- Job: lets a finger or a rod turn a choke shaft through 75 degrees.
- Datum: the choke shaft's axis and its end shoulder; "outward" means away from the body.
- Shaft end: a 4.0 mm D with its flat 1.4 from the axis, made to be riveted over a 1.5 mm thick part. The flat faces 60 degrees back from the line to the rod.
- Rod: 1.6 mm wire, 18.5 mm from the axis.
- A parallel throttle shaft lies 18 mm away. Its lever sweeps a radius of 8.9 mm and, with its screw, occupies 11.5 to 15.1 mm outward of the shoulder. The rod's eye must pass outside it.
- A lug on the body stops the lever's edge close to the hub when the choke is open.
- Load: 40 N at the eye, in the direction of turning.
- Outdoor dust, fuel and vibration; 200,000 a year.

A flat lever would put the eye and its rod behind the throttle's lever. This one is a strip cranked 17 mm outward, so the eye's inner face lies 17 mm from the shoulder and passes the throttle's screw with 1.9 mm to spare.

The crank stands 7 mm from the axis. Its outer corners sweep 8.1 mm, which leaves about 1 mm to the throttle lever's 8.9 mm circle.

The offset sets the material. At 40 N the strip beside the hub is twisted by 40 × 17 = 680 N mm, which gives about 220 MPa of shear in a 5 × 1.5 mm section. Soft sheet would yield, so the lever is C45 steel, stamped and bent in a progressive die, then hardened, tempered and zinc-plated. The inside bend radius is 2.25 mm, 1.5 times the thickness, to avoid cracks.

The hub has a D-hole with 0.04 mm of play for the riveted shaft end. The eye is 1.8 mm.

The part in CadQuery (millimetres):

```python
"""Choke lever. Cranked outward past the throttle shaft's lever, which its eye and the rod in it stay clear of; the arm lies along x.

The hub's outer face is at z = 0 and the choke shaft's shoulder at z = 1.5; outward is -z.
"""

import math
import cadquery as cq

TRAVEL = 75
TENON = (4, 1.4)
TENON_PLAY = 0.04
CHOKE_TURN = 90 - TRAVEL
LEVER_T = 1.5
LINK_HOLE = 1.8
CHOKE_ARM_TURN, CHOKE_ARM_W, CHOKE_HUB, CRANK_R, CRANK_L, CRANK_BEND, CHOKE_ARM_L = 75, 5, 3.9, 7, 17, 1.5 * LEVER_T, 21


def tenon(d, flat, length, play=0):
    r, x = d / 2 + play, flat + play
    y = math.sqrt(r**2 - x**2)
    return cq.Workplane("XY").moveTo(x, -y).threePointArc((-r, 0), (x, y)).close().extrude(length)


def choke_hub():
    hole = tenon(*TENON, LEVER_T, TENON_PLAY).rotate((0, 0, 0), (0, 0, 1), CHOKE_TURN - CHOKE_ARM_TURN)
    return cq.Workplane("XY").circle(CHOKE_HUB).extrude(LEVER_T).cut(hole)


def corners(*points):
    """The edges across the strip at two points of its section."""
    a, b = [cq.selectors.NearestToPointSelector((x, 0, z)) for x, z in points]
    return a + b


eye_x = CHOKE_ARM_L - CHOKE_ARM_W / 2
x_in, x_out = CRANK_R - LEVER_T / 2, CRANK_R + LEVER_T / 2

strip = (
    cq.Workplane("XZ")
    .polyline([
        (CHOKE_HUB - 1.5, 0),
        (CHOKE_HUB - 1.5, LEVER_T),
        (x_out, LEVER_T),
        (x_out, LEVER_T - CRANK_L),
        (eye_x, LEVER_T - CRANK_L),
        (eye_x, -CRANK_L),
        (x_in, -CRANK_L),
        (x_in, 0),
    ])
    .close()
    .extrude(CHOKE_ARM_W / 2, both=True)
    .edges("|Y").edges(corners((x_in, 0), (x_out, LEVER_T - CRANK_L)))
    .fillet(CRANK_BEND)
    .edges("|Y").edges(corners((x_out, LEVER_T), (x_in, -CRANK_L)))
    .fillet(CRANK_BEND + LEVER_T)
)

eye_plane = cq.Workplane("XY", origin=(eye_x, 0, -CRANK_L))
eye = eye_plane.circle(CHOKE_ARM_W / 2).extrude(LEVER_T)
link_hole = eye_plane.circle(LINK_HOLE / 2).extrude(LEVER_T)

result = strip.union(choke_hub()).union(eye).cut(link_hole)
```
